- Job: carries a walk-on cover plate between two steel tubes of a floor rail.
- Datum: the rail's centreline (x) and the floor (z).
- Left tube: vertical face at x = −250, from z = 105 to 205, outer corners rounded by 11.
- Right tube: vertical face at x = +200, from z = 157 to 247, outer corners rounded by 9.
- Cross tubes: 100 mm wide along the rail, from z = 105 to 155, fillet-welded to the left tube's face before this part goes in. At one of the rail's 20 places for this part, a cross tube begins 0.65 mm from the wall, on the lip's side.
- Cover plate: underside at z = 298. Two M6 × 12 screws come down through its 4.8 mm thickness at x = −220 and x = +170, in one line across the rail.
- Load: a fitter, 1 kN anywhere on the plate.
- Both tubes are painted after this part is in place.
- Indoors, with sealant drips.
- 6,000 a year.

The plate needs a flat seat high above two tubes that stand at different heights. One folded angle gives both seat and wall, so S235 sheet of 6.35 mm is laser-cut, folded once and welded between the tubes.

The wall is 450 mm long and 128 high. Alone it would overlap the left tube by only 35 mm, so a heel reaches 50 mm lower there and makes room for a longer weld. At one of the 20 places a cross tube begins only 0.65 mm from the heel, and its own weld would hold the heel off the left tube. The frame's designer is therefore asked to move that cross tube 10 mm away along the rail. The gap is then 10.65 mm, so a 5 mm fillet on the cross tube stays clear of the heel. A welding torch doesn't fit into that gap, so beside the cross tube the heel is welded from the wall's outer face only.

The lip is 50 mm wide, with the screws 32 mm from the wall's outer face. A foot at its edge, spread over 100 mm, gives 1 kN × 44 mm / 672 mm³ = 65 MPa. The thickness also holds a full diameter of M6 thread, so no nuts have to be reached from below. The wall has one 25 mm hole.

CAD program (OpenSCAD, mm):

```openscad
// Bulkhead.
// Stands between the left tube (BEAM) and the right one (CARRIER), and carries the cover plate.
// z = 0 is the seat, 298 above the floor; y = 0 is the wall's outer face.

$fn = 96;

PLATE = 6.35;
BEAM = 100;
BEAM_X = 300;
INSIDE = BEAM_X - BEAM / 2;
CARRIER = [50, 90, 8];
TREAD_Z = 303;
TREAD_T = 4.76;
BULKHEAD_LIP = 50;
BULKHEAD_LOW = 170;
eps = 0.01;

BULKHEAD_T = PLATE;
BULKHEAD_R = 8;
BULKHEAD_H = TREAD_Z - TREAD_T - BULKHEAD_LOW;
BULKHEAD_END = INSIDE - CARRIER[0];
BULKHEAD_HEEL = [[-INSIDE, eps], [-INSIDE, -50], [20 - INSIDE, -50], [70 - INSIDE, 0], [70 - INSIDE, eps]];  // below the web, for a long weld on the beam
BULKHEAD_WINDOWS = [[150, 35]];
BULKHEAD_WINDOW_D = 25;
TREAD_XS = [-220, 170];
TREAD_FIX = 32;
TREAD_M = 6;

function arc(c, r, from, to, n = $fn / 4) =
    [for (i = [0:n]) let (a = from + (to - from) * i / n) c + r * [cos(a), sin(a)]];

// A bent angle with its outer corner at the origin and legs a along x and b down y.
module angle_section(a, b, t, r) {
    c = [r + t, -r - t];
    polygon(concat(
        [[a, 0], [a, -t]],
        arc(c, r, 90, 180),
        [[t, -b], [0, -b]],
        arc(c, r + t, 180, 90)
    ));
}

// The web's frame: x along the wall, y up from its lower edge, z out to its outer face.
module on_web() {
    translate([0, BULKHEAD_T, -BULKHEAD_H]) rotate([90, 0, 0]) children();
}

module bulkhead() {
    difference() {
        union() {
            translate([-INSIDE, 0, 0])
                rotate([90, 0, 90])
                    linear_extrude(BULKHEAD_END + INSIDE)
                        angle_section(BULKHEAD_LIP, BULKHEAD_H, BULKHEAD_T, BULKHEAD_R);
            on_web() linear_extrude(BULKHEAD_T) polygon(BULKHEAD_HEEL);
        }
        for (x = TREAD_XS)
            translate([x, TREAD_FIX, -BULKHEAD_T - eps])
                cylinder(d = TREAD_M, h = BULKHEAD_T + 2 * eps);
        on_web()
            for (p = BULKHEAD_WINDOWS)
                translate([p[0], p[1], -eps])
                    cylinder(d = BULKHEAD_WINDOW_D, h = BULKHEAD_T + 2 * eps);
    }
}

bulkhead();
```
